Three motor phases, each 1.3 mm over its insulation, leave the housing's flat top side by side at 2.1 mm pitch. Seal them there, and seal the cover that goes over them.

Datum: the middle of the housing's window, on the top face, x toward the shaft end. The window is a slot with round ends, 7.4 mm in y by 2.8 mm in x, and the wall is at least 2.5 mm thick. Liquid resin is later poured inside the housing and must not escape here.

The cover's rim is 1.4 mm thick and held 1.2 mm above the face. Its main part runs from x = −3.3 to 18.7 and is 9.4 mm wide. A bay of the same width branches off at x = 7.2 and ends round, centred on y = 8.1. An earth screw with a 6 mm washer stands at that centre and needs bare metal. The cover is plastic and held on one side only, so it can't press hard. Oil mist, about 100 °C; 12,000 a year.

Wires and cover meet the housing within a few millimetres, so one moulded piece does both jobs and leaves no joint between two seals. It is NBR of 50 Shore A, soft enough to yield before a cover held on one side bends.

The plug is 0.2 mm larger than the window each way, so it grips the slot and presses the rubber toward the wires. It reaches 2.4 mm down, just short of the wall's inner face, and dams the resin. A 0.3 mm chamfer leads it in. Three 1.3 mm holes take the phases.

On top, the gasket is 1.5 mm thick and is squeezed to 1.2 mm, or 20 %. It follows the cover's rim as a 1.4 mm band. Round the plug, up to x = 2.8, it stays solid to hold the plug in place. Beyond that it is open, so the earth screw's washer meets the metal.

The model, in CadQuery:

```python
"""Grommet. A plug that seals the three phases in the frame's window and dams the stator's resin, in one piece with the gasket under the power outlet."""

from math import cos, radians, sin
import cadquery as cq

LEAD_IN = 0.3
POWER_Y, Z_POWER_WINDOW, POWER_WINDOW_L, POWER_WINDOW_W = 4.5, -34.7, 7.4, 2.8
PHASE_PITCH, GROMMET_H, RUBBER_GRIP = 2.1, 2.4, 0.2
EARTH_Y = 12.6
Z_EARTH = -27.5
POST_R = 11.7
POST_ANGLES = (110, 86, 64)
OUTLET_WALL = 1.4
GASKET_T = 1.5
POWER_BACK = -3.3
POWER_FRONT = 18.7
POWER_W = 9.4
POWER_R = 2
POWER_WIRE = 1.3


def polar(radius, angle):
    return radius * cos(radians(angle)), radius * sin(radians(angle))


LEAD_POSTS = [polar(POST_R, a) for a in POST_ANGLES]
EARTH_AT = (Z_EARTH - Z_POWER_WINDOW, EARTH_Y - POWER_Y)


def power_tunnel(inset=0):
    """The tall part of the power outlet, over the window and the wires."""
    return (
        cq.Workplane("XY")
        .center((POWER_BACK + POWER_FRONT) / 2, 0)
        .rect(POWER_FRONT - POWER_BACK - 2 * inset, POWER_W - 2 * inset)
        .extrude(GASKET_T)
        .edges("|Z")
        .fillet(POWER_R - inset)
    )


def earth_bay(inset=0):
    """The lower part of the power outlet, over the earth screw."""
    x, y = EARTH_AT
    r = POWER_W / 2 - inset
    return (
        cq.Workplane("XY")
        .moveTo(x - r, 0)
        .lineTo(x - r, y)
        .threePointArc((x, y + r), (x + r, y))
        .lineTo(x + r, 0)
        .close()
        .extrude(GASKET_T)
    )


opening = (
    power_tunnel(OUTLET_WALL)
    .union(earth_bay(OUTLET_WALL))
    .cut(
        cq.Workplane("XY")
        .center(POWER_WINDOW_W - POWER_W / 2, 0)
        .rect(POWER_W, POWER_W)
        .extrude(GASKET_T)
    )
)
plug = (
    cq.Workplane("XY")
    .slot2D(POWER_WINDOW_L + RUBBER_GRIP, POWER_WINDOW_W + RUBBER_GRIP, 90)
    .extrude(-GROMMET_H)
    .faces("<Z")
    .chamfer(LEAD_IN)
)
grommet = (
    power_tunnel()
    .union(earth_bay())
    .cut(opening)
    .union(plug)
    .faces("<Z")
    .workplane(origin=(0, 0, 0))
    .rarray(1, PHASE_PITCH, 1, len(LEAD_POSTS))
    .hole(POWER_WIRE)
)

result = grommet
```
